15,000 times a year we need a part that hangs the motor of a magnetic stirrer under its deck. Taking the shaft's axis and the ends of the housing's bosses as datum, four bosses with M3 threads point down at (±36, ±18) mm; the motor below is 52 mm across, with a pilot 16 mm across and 1.5 mm tall and four M3 threads on a 25 mm circle, and above it a 14 mm hub turns 1.5 mm over the boss ends, while the magnets' carrier sweeps a well with 1.9 mm to spare all round. Motor and magnets weigh 4 N and the torque is about 50 N mm; the air inside is dry and warm, and 8 mm screw heads hang down at (±46.8, −27) mm.

The motor's face and the boss ends are parallel, so a flat plate does the job. I blank it from 1.5 mm galvanised steel, outline and holes in one stroke of a compound die. In dry air the zinc is protection enough.

The sheet is as thick as the pilot is tall. The pilot centres over its full height and ends flush, so the hub keeps its 1.5 mm.

Position matters because the magnets' carrier turns close to its well. The 16.2 mm centre hole lets the motor shift 0.1 mm and the 3.4 mm screw holes let the plate shift 0.2 mm, which leaves 1.6 of the 1.9 mm.

Taken as a beam between the bosses, as narrow all along as beside the centre hole, the plate sags 4 × 72³ / (48 × 210,000 × 8.9) = 0.02 mm.

The outline is 84 × 48 mm. Its 6 mm corners are concentric with the boss holes and keep 4.3 mm of metal round them, and they pass the hanging screw heads with 4 mm to spare. The narrowest web, between centre hole and motor screws, is 2.7 mm.

The part in CadQuery (millimetres):

```python
"""Motor bracket. Hangs the motor under the deck.

The shaft's axis is z, upward; z = 0 is the motor's face, and the boss ends lie at z = 1.5.
"""

from math import sqrt
import cadquery as cq

MOTOR_PCD = 25
PILOT_D = 16
BRACKET, BRACKET_T, BRACKET_HOLES = (84, 48), 1.5, (72, 36)


result = (
    cq.Workplane("XY")
    .box(*BRACKET, BRACKET_T, centered=(True, True, False))
    .edges("|Z")
    .fillet(6)
    .faces(">Z")
    .workplane(origin=(0, 0, BRACKET_T))
    .hole(PILOT_D + 0.2)
    .rarray(*BRACKET_HOLES, 2, 2)
    .hole(3.4)
    .rarray(MOTOR_PCD / sqrt(2), MOTOR_PCD / sqrt(2), 2, 2)
    .hole(3.4)
)
```
